- Job: one of two uprights that hold up a walking robot's head, and also one end of a leg servo lying on its side.
- Datum: the deck's top face, midway between two M3 screws that come up through the deck, 9 mm apart fore and aft.
- Servo: its flange seats 7.9 mm behind the datum, with M4 screws at heights 12.5 and 29.0 mm. The end of its case lies 5 mm inboard of the datum.
- Head: its flat underside rests at height 63 mm. An M3 stud reaches 5.5 mm down from it, 4.7 mm behind the datum. The head weighs about 0.3 kg and is centred 27.5 mm ahead of the studs.
- The servo's rod can load the pair of supports with 250 N when stalled, acting 16 mm behind the flange seat.
- The same piece must fit left and right. 40 a year, indoors.

The servo case leaves 5 mm on the inboard side, and 3/8 inch bar needs 4.76. A 63 mm length of 3/8 × 5/8 inch 6061-T6 therefore fits as it comes, and its 15.9 mm depth puts the rear face right on the flange seat.

The bar is sawn, faced, drilled and tapped. Two M3 threads in the foot are 6.5 mm deep. The M4 servo threads run right through from front to back. With all of these on the post's mid-plane, one piece serves both sides.

The head's stud enters 4.7 mm behind the centre, which leaves 1.7 mm of wall behind the thread. That thread goes 7 mm down, where it opens into a cross hole; the stud needs 5.5 mm.

Two 5 mm cross holes, at 45.5 and 53.5 mm, lighten the part above the servo, where it carries only the head.

CAD program (FreeCAD, mm):

```python
"""Head post."""

from math import radians, tan
import FreeCAD as App
import Part
from FreeCAD import Vector

IN_3_16 = 4.76
IN_3_8 = 9.525
IN_5_8 = 15.875
DECK_T = IN_3_16
DECK_GAP = 22.2
DECK_TOP = DECK_GAP + DECK_T
HIP_PITCH = 170
SWING_Z = 11.2
LINK_HOLE_D = 5
SERVO_FLANGE_Z = 40
EAR_Y = 8.25
HORN_Z = DECK_TOP + SERVO_FLANGE_Z - SWING_Z
LIFT_Z = 47.75
BLOCK_W, BLOCK_L = IN_3_8, IN_5_8
BLOCK_Y = HORN_Z - SERVO_FLANGE_Z + BLOCK_L / 2
HEAD_POST_H = 63
BLOCK_EARS = [LIFT_Z - DECK_TOP + j * EAR_Y for j in (1, -1)]
BLOCK_FEET, BLOCK_THREAD, BLOCK_DRILL = (-4.5, 4.5), 6.5, 8
HEAD_POST_HOLES, HEAD_STUD_Y = (45.5, 53.5), -189
HEAD_STUD_OFF = HEAD_STUD_Y + HIP_PITCH + BLOCK_Y
Y = Vector(0, 1, 0)
Z = Vector(0, 0, 1)


def bore(origin, direction, *steps):
    """A drilled hole that goes from origin along direction: (diameter, depth) steps, and the drill's point."""
    pieces, top = [], 0
    for d, depth in steps:
        pieces.append(Part.makeCylinder(d / 2, depth - top, origin + direction * top, direction))
        top = depth
    r = steps[-1][0] / 2
    pieces.append(Part.makeCone(r, 0, r / tan(radians(59)), origin + direction * top, direction))
    return pieces[0].multiFuse(pieces[1:]).removeSplitter()


def cross_hole(d, z):
    """A hole through the block along y."""
    return Part.makeCylinder(d / 2, 2 * BLOCK_L, Vector(0, -BLOCK_L, z), Y)


def make_servo_block(height):
    block = Part.makeBox(BLOCK_W, BLOCK_L, height, Vector(-BLOCK_W / 2, -BLOCK_L / 2, 0))
    for z in BLOCK_EARS:
        block = block.cut(cross_hole(4, z))
    for y in BLOCK_FEET:
        block = block.cut(bore(Vector(0, y, 0), Z, (3, BLOCK_THREAD), (2.5, BLOCK_DRILL)))
    return block


post = make_servo_block(HEAD_POST_H)
for z in HEAD_POST_HOLES:
    post = post.cut(cross_hole(LINK_HOLE_D, z))
post = post.cut(Part.makeCylinder(3 / 2, HEAD_POST_H - HEAD_POST_HOLES[1],
                                  Vector(0, HEAD_STUD_OFF, HEAD_POST_H), -Z))

result = post.removeSplitter()
Part.show(result)
```
